- Core of a moulded knob. It joins the knob to a thermostat's spindle and carries up to 60 N mm.
- Datum: the panel's face, z outward.
- Spindle: 6.35 mm in diameter, tip at z 14.2, with a flat 2.4 mm from the axis between z 4.2 and 14.2.
- An M3 × 5 set screw bears on that flat at z 10.2.
- The spindle's threaded bush and nut reach z 2.3 and must not be touched.
- The knob's grip is 20 mm across. Leave at least 2.5 mm of plastic all round, under flutes 0.6 mm deep, and end by z 16.
- It must not turn in the plastic.
- 1,000 a year, moulded in hot.

A set screw needs a metal thread, and plastic alone would creep under it. Brass C360 turns and taps cleanly, and it stands the heat of moulding. The sleeve is turned, knurled and reamed off the bar, then cross-tapped in a jig. The knurl, which the model leaves out, locks it in the plastic.

- The 6.4 mm bore gives the spindle 0.05 mm of play, so the knob runs true.
- The outside is 13 mm, which leaves a wall of 3.3 mm: a little over one screw diameter of M3 thread.
- It is 12 mm long, from z 3.2 to 15.2. That clears the bush by 0.9 mm and takes in 11 mm of spindle.
- The M3 hole goes through one wall only, 5 mm from the front end, so the screw lands near the middle of the flat.
- The end towards the panel has 0.4 mm chamfers, and the one in the bore leads the spindle in.

The model, in CadQuery:

```python
"""Knob insert.

Its front end is at z 0 and z runs towards the panel, whose face is at z 15.2.
INSERT_Z and KNOB_SCREW_Z count outward from the knob's back edge, 1.2 mm off the panel.
"""

import cadquery as cq

M3 = 3
INSERT_D = 13
INSERT_L = 12
INSERT_Z = 2
KNOB_SCREW_Z = 9
BORE = 6.4
CHAMFER = 0.4


def ring(d, bore, h):
    return cq.Workplane("XY").circle(d / 2).circle(bore / 2).extrude(h)


cross_hole = M3

screw_hole = (
    cq.Workplane("XZ")
    .center(0, INSERT_L + INSERT_Z - KNOB_SCREW_Z)
    .circle(cross_hole / 2)
    .extrude(-INSERT_D)
)

result = (
    ring(INSERT_D, BORE, INSERT_L)
    .faces(">Z")
    .edges()
    .chamfer(CHAMFER)
    .cut(screw_hole)
)
```
